Floor of a tracked vehicle's hull. It closes the box between the tracks and carries the battery. Datum: centre of the floor's upper face, x forward.

- Side walls: inner faces at y = ±528 mm. They are steel plate.
- A rear and a front wall, each 12 mm thick, stand on its ends; their outer faces are at x = −805 and +805.
- The battery, 220 kg, rests on it from x = 5 to 805 and y = −340 to 340. It is slid in from the front. Allow three times its weight over bumps.
- A 5 mm guard is screwed on from below at x = −760, y = −450, 0 and 450, through 11 mm holes. It comes off for service.
- Outdoors: mud, stones and water from below.
- 100 a year.

The floor spans 1,056 mm between the side walls under a battery 680 mm wide. Three times 220 kg is 6.5 kN, which bends it with 1.16 kN m. Over the battery's 800 mm length, a 12 mm plate has a section modulus of 19,200 mm³, so the stress is 60 MPa. At 6 mm it would be 240 MPa, too near the yield of S355 for a part that is shaken all day.

The thickness also gives the guard's M10 screws 12 mm of thread in the plate itself, so no nuts are needed inside the closed hull.

The plate is a plain rectangle, 1,610 × 1,056 mm, laser-cut from S355. Its upper face has no step or screw head under the battery. The three holes are drilled and tapped in a jig, 45 mm in from the rear edge. It is painted after welding, together with the hull.

The model, in CadQuery:

```python
"""Hull floor. Here z = 0 is its lower face, so the datum on its upper face lies at z = 12."""

import cadquery as cq

HULL_X1 = 750
HULL_Y = 540
HULL_T = 12
HULL_IN = HULL_Y - HULL_T
BULKHEAD_X = -860
BELLY_SCREW_Y = (-450, 0, 450)
BELLY_FLOOR_SCREWS = [(BULKHEAD_X + 45, y) for y in BELLY_SCREW_Y]


def shifted(spots, x, y=0):
    return [(u + x, v + y) for u, v in spots]


result = (
    cq.Workplane("XY")
    .rect(HULL_X1 - BULKHEAD_X, 2 * HULL_IN)
    .extrude(HULL_T)
    .pushPoints(shifted(BELLY_FLOOR_SCREWS, -(HULL_X1 + BULKHEAD_X) / 2))
    .circle(10 / 2)
    .cutThruAll()
)
```
